- Surrounds a boat's propeller, carries its motor and joins both to a post above.
- Datum: the front lip, on the propeller's axis, z aft.
- Propeller: 129 mm across; its 70 mm hub starts at z = 16 and needs a fairing ahead.
- Motor: hangs on three arms that end 65.85 mm from the axis at z = 96. One points straight down, the others 30° above level. Each takes a 3.5 mm tapping screw from outside.
- Post: 24.9 mm across, leaning 12° toward the lip. Its line meets the axis at z = 62, and its foot is 76 mm from there. M5 screws enter it from both sides, 14 mm up.
- Motor lead: 10 mm, from above at z = 78. It must come out with the motor.
- Thrust 150 N; 340 N aft at its lowest edge when it runs aground.
- Sea water. 50 a year.

Ring, fairing, socket and fin all point different ways, so a mould would need several slides. At 50 a year I print them as one piece in PA12, which is tough and does not corrode.

The bore is 132 mm, 1.5 mm clear of the blades. The wall tapers from a rounded lip to a blunt 4.5 mm at the tail. Three 4 mm vanes hold a nose cone that ends 3 mm ahead of the hub. The cone is hollow, with a hole in its tip, so that loose powder comes out and water drains.

The post's socket is a 36 mm square boss, leaning 12°, with a bore of 25.1 mm and 28 mm deep. Behind it an 11 mm notch runs to the tail, so the motor slides out aft with its lead attached. The arms' screw heads bear on flat seats, cut about 1 mm into the ring.

Below, an 8 mm thick fin with a raked front edge reaches 20 mm under the ring. It rides up on a shoal before the ring itself strikes.

CAD program (CadQuery, mm):

```python
"""Duct. The nozzle along z with its nose cone on three vanes. On top (+y) are the post's socket and a notch, open aft, for the motor's lead; below is the fin. The names UP, AFT and PORT stand only for +z, +y and +x: on the duct these point aft, up and to starboard."""

import math

import cadquery as cq

UP = (0, 0, 1)
AFT = (0, 1, 0)
PORT = (1, 0, 0)
CLEAR = {3: 3.4, 4: 4.5, 5: 5.5, 6: 6.6, 8: 9}
LEAD_IN = 0.4
POST_D = 25
POST_PLAY = 0.1
PROP_Z, DUCT_R, DUCT_BORE, DUCT_L, HUB_R, SOCKET_AT, SOCKET_H, SOCKET_W = 122, 74, 66, 105, 35, 62, 28, 36
THRUST_TILT = 12  # degrees that the post leans toward the lip
FIN_H, FIN_T, FIN_TO = 20, 8, 86  # a raked fin under the duct rides up a shoal
NOSE_TIP = -32
HUB_FROM = 16
VANE_AT = 96
VANE_SEAT = 4
VANE_ANGLES = (30, 150, 270)
MOTOR_LEAD = 10
LEAD_AT = 78
POST_FOOT = PROP_Z + DUCT_R + 2
POST_SCREW_Z = POST_FOOT + SOCKET_H / 2


def turned(outline, radius):
    """A solid of revolution about z from its (radius, z) outline, with one radius for each corner."""
    shape = cq.Sketch().polygon([*outline, outline[0]])
    for point, r in zip(outline, radius):
        shape = shape.reset().vertices(cq.selectors.NearestToPointSelector((*point, 0))).fillet(r)
    return cq.Workplane("XZ").placeSketch(shape.reset()).revolve()


def cone(r, base, tip):
    """A streamlined cone about z."""
    return (
        cq.Workplane("XZ")
        .moveTo(r, base)
        .bezier([(r, base + 0.55 * (tip - base)), (0.35 * r, tip), (0, tip)], includeCurrent=True)
        .lineTo(0, base)
        .close()
        .revolve()
    )


def vane(z, chord, t, reach):
    return (
        cq.Workplane()
        .box(reach - HUB_R + 8, t, chord, centered=(False, True, True))
        .edges("|X")
        .fillet(0.45 * t)
        .translate((HUB_R - 8, 0, z))
    )


floor = POST_FOOT - PROP_Z
tilt = math.radians(THRUST_TILT)
way = cq.Vector(*AFT) * math.cos(tilt) - cq.Vector(*UP) * math.sin(tilt)


def on_post(height):
    """The workplane across the post at that height."""
    return cq.Workplane(cq.Plane(origin=cq.Vector(0, 0, SOCKET_AT) + way * height, xDir=PORT, normal=way))


# Socket block, nozzle and nose cone
block = cq.Sketch().rect(SOCKET_W, SOCKET_W).vertices().fillet(10).reset()
part = (
    on_post(DUCT_BORE - 8)
    .placeSketch(block)
    .extrude(floor + SOCKET_H - DUCT_BORE + 8)
    .cut(cq.Workplane().cylinder(2 * DUCT_L, DUCT_BORE + 3))
    .union(
        turned(
            [(DUCT_BORE + 4, 0), (DUCT_R, 0), (DUCT_R, 18), (DUCT_BORE + 4.5, DUCT_L), (DUCT_BORE, DUCT_L), (DUCT_BORE, 18)],
            [2, 1.5, 200, 3, 1, 30],
        )
    )
    .union(cone(HUB_R, HUB_FROM - 3, NOSE_TIP))
)

for a in VANE_ANGLES:
    part = part.union(vane(8, 9, 4, DUCT_R - 3).rotate((0, 0, 0), UP, a))

# Fin
fin = (
    cq.Workplane("YZ")
    .polyline([(3 - DUCT_R, 4), (-DUCT_R - FIN_H, FIN_TO - 16), (-DUCT_R - FIN_H, FIN_TO), (-DUCT_BORE - 2, FIN_TO), (-DUCT_BORE - 2, 18)])
    .close()
    .extrude(FIN_T / 2, both=True)
    .edges(cq.selectors.NearestToPointSelector((0, -DUCT_R - FIN_H, FIN_TO - 16)))
    .fillet(20)
    .edges(cq.selectors.NearestToPointSelector((0, -DUCT_R - FIN_H, FIN_TO)))
    .fillet(3)
)
part = part.union(fin)

# Hollow of the nose cone
hollow = (
    cq.Workplane("XZ", origin=(0, 0, HUB_FROM - 3))
    .polyline([(0, 0), (HUB_R - 9, 0), (HUB_R - 9, -12), (2, -36), (2, NOSE_TIP - HUB_FROM), (0, NOSE_TIP - HUB_FROM)])
    .close()
    .revolve()
)
part = part.cut(hollow)

# The post's socket with a lead-in at its mouth, and its cross screw
mouth = on_post(floor + SOCKET_H).plane.origin.toTuple()
part = (
    part.cut(on_post(floor).circle((POST_D + POST_PLAY) / 2).extrude(SOCKET_H))
    .edges(cq.selectors.NearestToPointSelector(mouth))
    .chamfer(LEAD_IN)
)
screw_at = on_post(POST_SCREW_Z - PROP_Z).plane.origin.toTuple()
part = part.cut(cq.Workplane("YZ", origin=screw_at).circle(CLEAR[5] / 2).extrude(SOCKET_W / 2, both=True))

# Notch for the motor's lead
notch = (
    cq.Workplane("XZ", origin=(0, HUB_R, DUCT_L))
    .slot2D(2 * (DUCT_L - LEAD_AT) + MOTOR_LEAD + 1, MOTOR_LEAD + 1, 90)
    .extrude(-DUCT_R)
)
part = part.cut(notch)

# Counterbored holes through the wall
hole = (
    cq.Workplane("YZ", origin=(DUCT_R - 10, 0, VANE_AT))
    .circle(2)
    .extrude(10)
    .union(cq.Workplane("YZ", origin=(DUCT_R - VANE_SEAT, 0, VANE_AT)).circle(4).extrude(VANE_SEAT))
)
for a in VANE_ANGLES:
    part = part.cut(hole.rotate((0, 0, 0), UP, a))

result = part
```
